Each foot of a shuffling toy has a heel axle that may roll forward only, and this part, fixed on the axle, gives the pawl something to hold. The axle is 2.5 mm across, knurled at its middle, and is pushed in sideways through two lugs with inner faces 14.8 mm apart, its centre about 5 mm above the floor; the pawl is a 0.15 mm spring strip with a window 3.2 mm wide that reaches over this part and pulls on it above the axle, 3.4 mm from its centre. The wheels, 10.5 mm across, can bring 9 N mm, no more than 2 mm of rolling back is allowed before it holds, and 400,000 are made a year.

Rolling back is limited to 2 mm on a circumference of 33 mm, so at least 17 teeth are needed. I take 18, which gives 1.8 mm.

The teeth rise from 6.8 to 8 mm across. One flank is radial, for the pawl to pull on, and the other is a long ramp it slides over. They are 2.6 mm wide, 0.3 mm clear of the pawl's window on each side. 9 N mm at 3.4 mm puts 2.6 N on a tooth, about 7 MPa under the strip's 0.15 mm edge, so moulded acetal is ample and lets the pawl slide with little wear.

Hubs extend the part to 14.4 mm, nearly from lug to lug. They hold it in the middle while the axle is pressed through. The bore grips only over the central 3.6 mm, at 2.42 mm. Outside that it opens to 2.7 mm and more, so the axle enters freely and is pressed only through those 3.6 mm.

The model, in build123d:

```python
"""Ratchet."""

from math import cos, radians, sin, tan
from build123d import *

DRAFT = 1
RIB_DRAFT = 0.5
SOLE_T = 0.6
SHAFT_D = 2.5
PRESS = 0.08
BORE_LEAD_L = 0.4
AXLE_LUG_X = 8
WHEEL_HUB_D = 4.6
WHEEL_PLAY = 0.2
RATCHET_D = 8
RATCHET_ROOT_D = 6.8
RATCHET_W = 2.6
RATCHET_SEAT_L = 3.6
RATCHET_TEETH = 18
LOW = (Align.CENTER, Align.CENTER, Align.MIN)


def slope(depth, draft=DRAFT):
    """What a drafted face moves in over that depth."""
    return depth * tan(radians(draft))


def polar(radius, angle, centre=(0, 0)):
    return centre[0] + radius * cos(radians(angle)), centre[1] + radius * sin(radians(angle))


def post(d, z0, z1, draft=RIB_DRAFT):
    """A round post or core pin: d across at z0, widening toward z1."""
    radii = (d / 2, d / 2 + slope(abs(z1 - z0), draft))
    with BuildPart() as part, Locations((0, 0, min(z0, z1))):
        Cone(*(radii if z1 > z0 else radii[::-1]), abs(z1 - z0), align=LOW)
    return part.part


def turned(*points):
    """A solid of revolution about Z from (diameter, z) corners."""
    with BuildPart() as part:
        with BuildSketch(Plane.XZ):
            with BuildLine():
                Polyline([(d / 2, z) for d, z in points], close=True)
            make_face()
        revolve(axis=Axis.Z)
    return part.part


RATCHET_END = AXLE_LUG_X - SOLE_T - WHEEL_PLAY

step, seat, free = 360 / RATCHET_TEETH, RATCHET_SEAT_L / 2, SHAFT_D + 0.2
with BuildPart() as part:
    with BuildSketch():
        Polygon(*[polar(d / 2, k * step + a) for k in range(RATCHET_TEETH) for d, a in ((RATCHET_ROOT_D, 0), (RATCHET_D, 0), (RATCHET_D, step / 6))], align=None)
    extrude(amount=RATCHET_W / 2, both=True)
    for s in (1, -1):
        add(post(WHEEL_HUB_D, s * RATCHET_END, 0))
    half = [(SHAFT_D - PRESS, seat), (free, seat + BORE_LEAD_L), (free + 2 * slope(RATCHET_END - seat, RIB_DRAFT), RATCHET_END), (0, RATCHET_END)]
    add(turned(*half, *[(d, -z) for d, z in half[::-1]]), mode=Mode.SUBTRACT)

result = part.part
```
